- Floor piece inside a sealed pod: it carries two wafer supports and 31 N of wafers, but touches no wafer.
- Datum: wafers' axis, y rearwards, heights from the load port's plane.
- Supports stand at height 35, with M4 threads at (±155.5, −20) and (±146, 95). A locating wedge about 3.5 thick, from (±138, 63) to (±127, 84), reaches 3 lower.
- The pod's floor slopes up rearwards by 1°: height 27.2 at y −44, 29.0 at y 56.
- Floor holes: 8.2 round at (132, −44); a slot 8.2 x 9.6, long in x, at (−132, −44); 9.6 round at (±132, 56). They must end up airtight.
- Steel screws, 3.5 across, come up through these holes to height 37.5 and mustn't reach the clean space.
- Stay below height 42, and within x ±166.
- Drain charge to the screws. Wash water must reach the floor. Yearly need: 50,000.

No wafer touches this piece, so dissipative PC does the job at a fraction of PEEK's price. It is an injection moulded plate, 3 thick, with a 190 x 140 window for water and drying air.

Four feet, 18 across, stand on the sloping floor. Under each is a spigot 1.5 long that drops into the floor's hole. Round it runs a groove 1.15 deep, which squeezes a 1.5 O-ring by 0.35, or 23%.

The screws form their threads in blind pilots. Bosses rise to height 40 over them, so steel stays sealed off while it still drains charge. Above the two taller front feet, small holes through the plate take out material and let water past.

Slots with 0.1 of play take the supports' wedges. PEEK screws hold the supports from below, with their heads partly sunk.

The model, in build123d:

```python
"""Cassette base."""

from functools import cache
from math import atan2, cos, degrees, radians, tan
from build123d import *

DRAFT = 1
FIT_DRAFT = 0.6
PLATE = 3
LONG = 25
PILOT = 3
TIP_ROOM = 0.8
CLEAR = 4.4
BOSS = 8.5
HEAD_SEAT = 2
SPIGOT_D = 8
SPIGOT_L = 1.5
RING_BORE = 11
RING_GROOVE = 2
RING_DEPTH = 1.15
RING_BOSS = 18
POST_X = 155.5
POST_FRONT = -42
POST_BACK = 2
BACK_CURVE = [(POST_X, POST_BACK), (149.5, 40), (129, 84)]
SHELF_EDGE = [(125.2, 83), (137.5, 22), (142.5, -41)]
BACKSTOP = (137.7, 63)
SUPPORT_Z0 = 35
SUPPORT_BOSSES = [(POST_X, -20), (146, 95)]
SEAL_Y = -143
FLOOR_Z = 25.5
SIDE_END = 95
BASE_R = 163
BASE_FRONT = -138
BASE_BOSS_Z = 40
EMBOSS_AT = 0.93
BASE_BACK, BASE_WINDOW = 103, (190, 140, 40)  # they let wash water and air reach the floor
HEAD_Z = 12.5
FLOOR_SCREWS = [(s * x, y) for x, y in ((132, -44), (132, 56)) for s in (1, -1)]  # the floor's holes
PINS = [(115, -80), (-115, -80), (0, 120)]
SUPPORT_SCREWS = [(s * x, y) for x, y in SUPPORT_BOSSES for s in (1, -1)]
FLOOR = Pos(0, SEAL_Y, FLOOR_Z) * Rot(X=DRAFT)
SPOKES = [Rot(Z=degrees(atan2(y, x))) for x, y in PINS]
EMBOSSES = [Pos(EMBOSS_AT * x, EMBOSS_AT * y) * spoke for (x, y), spoke in zip(PINS[:2], SPOKES)]
FLIP = Rot(X=180)
UP, CUT, KEEP = (Align.CENTER, Align.CENTER, Align.MIN), Mode.SUBTRACT, Mode.INTERSECT


def on_slope(slope, x, y):
    """The place on the drafted floor or roof that lies plumb with (x, y)."""
    return slope * Pos(x, (y - slope.position.Y) / cos(radians(DRAFT)))


def rect(width, height, radius=0):
    with BuildSketch() as sketch:
        RectangleRounded(width, height, radius) if radius else Rectangle(width, height)
    return sketch.sketch


def inset(outline, by):
    with BuildSketch() as sketch:
        add(outline)
        offset(amount=-by)
    return sketch.sketch


def boss(d, z0, z1, mode=Mode.ADD, draft=DRAFT):
    """A round boss or pocket, d across at z0, that narrows toward z1."""
    with Locations(Pos(Z=z0) * Rot(X=180 * (z1 < z0))):
        Cone(d / 2, d / 2 - abs(z1 - z0) * tan(radians(draft)), abs(z1 - z0), align=UP, mode=mode)


def bore(d, z0, z1, mode=CUT):
    """A straight hole, or a pin."""
    with Locations((0, 0, min(z0, z1))):
        Cylinder(d / 2, abs(z1 - z0), align=UP, mode=mode)


def pilot(z0, z1):
    """The blind hole that a screw forms its thread in."""
    boss(PILOT, z0, z1, CUT, FIT_DRAFT)


def drafted(outline, z0, z1, draft=DRAFT):
    """A pad, rib or pocket with that outline at z0, that narrows toward z1."""
    face = outline.face() if (outline.face().normal_at().Z > 0) == (z1 > z0) else -outline.face()
    return Solid.extrude_taper(Pos(Z=z0) * face, (0, 0, z1 - z0), draft)


def prism(outline, z0, z1):
    return Solid.extrude(Pos(Z=z0) * outline.face(), (0, 0, z1 - z0))


def turned(*points):
    """A solid of revolution through (r, z) points."""
    with BuildPart() as body:
        with BuildSketch(Plane.XZ):
            Polygon(*points, align=None)
        revolve(axis=Axis.Z)
    return body.part


def screw_seat():
    """The hole for a PEEK screw that points up, and the room for its head below z = 0."""
    r = BOSS / 2
    return turned((0, HEAD_SEAT + 1), (CLEAR / 2, HEAD_SEAT + 1), (CLEAR / 2, 0), (r, 0), (r + 0.2, -10), (0, -10))


def ring_groove():
    """An O-ring's groove, above z = 0. The ring is stretched over its inner wall, and so stays in."""
    r = RING_BORE / 2 + 0.1
    return turned((r, -0.5), (r + RING_GROOVE, -0.5), (r + RING_GROOVE, RING_DEPTH), (r, RING_DEPTH))


def spigot(length, d=SPIGOT_D):
    """A locating peg with a lead-in, from z = 0 upward."""
    r = d / 2 - length * tan(radians(FIT_DRAFT))
    return turned((0, 0), (d / 2, 0), (r, length - 0.5), (r - 0.5, length), (0, length))


@cache
def shelf_plan():
    with BuildSketch() as plan:
        with BuildLine():
            Polyline(SHELF_EDGE[-1], (POST_X, POST_FRONT), BACK_CURVE[0])
            ThreePointArc(*BACK_CURVE)
            Line(BACK_CURVE[-1], SHELF_EDGE[0])
            ThreePointArc(*SHELF_EDGE)
        make_face()
    return plan.sketch


@cache
def backstop_plan():
    """The right support's locating wedge, seen from above."""
    with BuildSketch() as plan:
        Polygon(SHELF_EDGE[0], BACKSTOP, (POST_X, BACKSTOP[1] - 2), (POST_X, SIDE_END), (SHELF_EDGE[0][0], SIDE_END), align=None)
        add(shelf_plan(), mode=KEEP)
    return plan.sketch


def support_sockets(z0, z1, seat):
    """The slots and screw holes that take both supports."""
    slot = prism(inset(backstop_plan(), -0.1), z0, z1)
    add([slot, slot.mirror(Plane.YZ)], mode=CUT)
    with Locations(*[Pos(*at) * seat for at in SUPPORT_SCREWS]):
        add(screw_seat(), mode=CUT)


BASE_SEAT = Pos(Z=SUPPORT_Z0 - HEAD_SEAT)

under, (x, y) = SUPPORT_Z0 - PLATE, SUPPORT_BOSSES[1]
with BuildSketch() as outline:
    Circle(BASE_R)
    add(Pos(0, (BASE_FRONT + BASE_BACK) / 2) * rect(2 * BASE_R + 2, BASE_BACK - BASE_FRONT), mode=KEEP)
    fillet(outline.vertices().group_by(Axis.Y)[0], 20)
    add(Pos(0, BASE_BACK - 30) * rect(2 * (x + BASE_BACK - y), 60, BASE_BACK - y))
    add(rect(*BASE_WINDOW), mode=CUT)
with BuildPart() as base:
    add(prism(outline.sketch, under, SUPPORT_Z0))
    chamfer(base.faces().sort_by(Axis.Z)[-1].outer_wire().edges(), 0.8)
    for places, length, width in ((EMBOSSES, 54, 22), ([(0, BASE_FRONT + 20)], 76, 20)):  # embossed, to stiffen the plate
        with Locations(*places):
            add(drafted(rect(length, width, 6), SUPPORT_Z0, SUPPORT_Z0 + 1.2, 45))
            add(drafted(rect(length - 3, width - 3, 4.5), under, under + 1.2, 45), mode=CUT)
    with Locations(*FLOOR_SCREWS):  # blind feet: each drops into a hole of the floor, and seals round it with an O-ring
        boss(RING_BOSS, under, FLOOR_Z - 1)
        boss(BOSS, SUPPORT_Z0, BASE_BOSS_Z)
    with Locations(*FLOOR_SCREWS[:2]), PolarLocations(RING_BOSS / 2 - 1.5, 6):  # these core out the taller feet, and drain past them
        bore(5, under, SUPPORT_Z0)
    split(bisect_by=Plane(FLOOR), keep=Keep.TOP)
    for foot in [on_slope(FLOOR, *at) for at in FLOOR_SCREWS]:
        add(foot * ring_groove(), mode=CUT)
        with Locations(foot.position):
            add(Pos(Z=0.5) * FLIP * spigot(SPIGOT_L + 0.5))
            pilot(-SPIGOT_L, HEAD_Z + LONG + TIP_ROOM - foot.position.Z)
    support_sockets(under, SUPPORT_Z0, BASE_SEAT)

result = base.part
```
